Needed 400,000 times a year, this pin is the upper pivot of a toy robot's leg link and is fixed in a moulded ABS post, 6.3 mm across, whose blind hole can be up to 17.8 mm deep and will be moulded to suit the pin. The link is 6 mm wide with a 4.2 mm bore, starts 0.25 mm outside the post's face, swings 15° each way and pulls across the pin with up to 155 N at its middle; nothing may stand out beyond the link's far face. It works dry, indoors, and has to stay put for the toy's life.

The link's pull acts 3.25 mm outside the post: 155 N × 3.25 mm = 504 N·mm. On a 4 mm pin that is 80 MPa, easy for steel and too much for a plastic stub, so the pin is C10C wire, cold headed and nickel-plated.

A hole nearly 18 mm deep needs draft to leave its mould. A plain pin would then grip only at the bottom and sit loose at the mouth, where the load is. So the pin tapers with the hole: 3.6 mm across for the first 2.8 mm, then widening to 4 mm at 17.6 mm. The straight tip carries a rolled knurl that grips at the deepest point, because a smooth pin can work loose as the ABS creeps. The knurl is straight, 2.4 mm long from the chamfer on, and 3.7 mm over its crests, so they bite 0.05 mm deeper all round than a smooth tip would. Its 22 grooves, 0.16 mm deep, take up ABS that the crests push aside. The hole is moulded to the pin's form without the knurl.

From there to its end the pin is a plain 4 mm, which is the link's journal with 0.2 mm of play. Its length of 24 mm brings it flush with the link's far face when it stands on the hole's floor. Both ends have 0.4 mm chamfers.

CAD program (FreeCAD, mm):

```python
"""Hip link pin."""

import FreeCAD as App
import Part
from FreeCAD import Vector

LINK_PIN_D = 4
HIP_PIN_L = 24
HIP_PIN_TIP, HIP_PIN_TAPER = 3.6, (2.8, 17.6)  # the hip's pin tapers with the draft of its deep hole, to a knurled tip: across; from, to
KNURL_D, KNURL_GROOVES, KNURL_DEPTH = 3.7, 22, 0.16  # straight, rolled from the chamfer to the taper: across its crests; grooves, and their depth
PIN_CHAMFER = 0.1


def tapered_pin(less=0.0):
    """The form of the hip's link pin without its knurl, or with less radius of its hole."""
    tip, r = HIP_PIN_TIP / 2 - less, LINK_PIN_D / 2 - less
    points = [(0, 0), (tip, 0), (tip, HIP_PIN_TAPER[0]), (r, HIP_PIN_TAPER[1]), (r, HIP_PIN_L), (0, HIP_PIN_L), (0, 0)]
    profile = Part.Face(Part.makePolygon([Vector(x, 0, z) for x, z in points]))
    return profile.revolve(Vector(0, 0, 0), Vector(0, 0, 1), 360)


pin = tapered_pin()
rims = [e for e in pin.Edges
        if isinstance(e.Curve, Part.Circle)
        and (abs(e.CenterOfMass.z) < 0.001 or abs(e.CenterOfMass.z - HIP_PIN_L) < 0.001)]
pin = pin.makeChamfer(PIN_CHAMFER * LINK_PIN_D, rims)

start = PIN_CHAMFER * LINK_PIN_D
start_angle = 8
axis = Vector(0, 0, 1)
knurl = Part.makeCylinder(KNURL_D / 2, HIP_PIN_TAPER[0] - start, Vector(0, 0, start))
pin = pin.fuse(knurl.rotated(Vector(0, 0, 0), axis, start_angle))  # the cylinder's seam falls in the first groove

# a square on its corner, for a groove of 90 degrees
r = KNURL_D / 2
square = Part.makePolygon([
    Vector(r - KNURL_DEPTH, 0, 0),
    Vector(r, -KNURL_DEPTH, 0),
    Vector(r + KNURL_DEPTH, 0, 0),
    Vector(r, KNURL_DEPTH, 0),
    Vector(r - KNURL_DEPTH, 0, 0),
])
groove = Part.Face(square).extrude(Vector(0, 0, HIP_PIN_TAPER[0]))
pin = pin.cut([groove.rotated(Vector(0, 0, 0), axis, start_angle + i * 360 / KNURL_GROOVES)
               for i in range(KNURL_GROOVES)])

result = pin
Part.show(result)
```
